- Two of these per drone, 80 a year. Each one takes the pull of two wing bolts into the body.
- x runs aft from the wing's leading edge. Two 3 mm plywood bulkheads stand with their inner faces at x 8 and x 148. Each has a slot in its top edge, 24.2 wide and 5.8 deep, centred on the bolts' line.
- Above lies the body's 2 mm nylon wing seat. From x 31 to 144 it is open inward from the outer side of the wing's metal foot. The foot is 10 wide, runs from x 31 to 144, and stands on this part.
- M5 bolts come up from below at x 40 and 138, with ø10 washers. A round bolt keeper, ø16.6, is bonded under each.
- Worst pull on one bolt: 210 N, when front and rear lift rotors pull unequally.
- Dry, inside the body.

This is a short beam between two bulkheads, with a bolt 32 mm from one end. At 210 N the bending there is 210 × 32 × 108/140 = 5.2 N m.

I cut it from 6 mm plywood, which glues well to the bulkheads and fills their slots. The body is 34 mm wide, so 28 mm is left beside the bolt hole and the stress is 31 MPa. Good birch carries about twice that along the grain. Across the grain it carries only about half as much, which leaves no margin, so the part must be cut with its face grain along x. A 3 mm sheet would see four times as much and break.

The 34 mm also gives glue area under the nylon seat outboard of the metal foot, and room for the keepers. A 24 mm tab at each end runs through the bulkhead to its far face, and the wider body butts against the inner faces, which sets their spacing at 140 mm. The bolt holes are ø6, since the seat's opening locates the wing and the bolts only clamp.

CAD program (build123d, mm):

```python
"""Seat doubler."""

from build123d import *

CUT = Mode.SUBTRACT
PLY = 3
DOUBLER = 6
BULKHEAD_X = (5, 148)
TAB = 24
WING_BOLT_X = (40, 138)
BOX_MIDDLE, BOX_LENGTH = (BULKHEAD_X[0] + BULKHEAD_X[1] + PLY) / 2, BULKHEAD_X[1] - BULKHEAD_X[0] - PLY

with BuildPart() as doubler:
    with BuildSketch():
        with Locations((BOX_MIDDLE, 0)):
            Rectangle(BOX_LENGTH, TAB + 10)
            Rectangle(BOX_LENGTH + 2 * PLY, TAB)
        with Locations(*[(x, 0) for x in WING_BOLT_X]):
            Circle(6 / 2, mode=CUT)
    extrude(amount=DOUBLER)

result = doubler.part
```
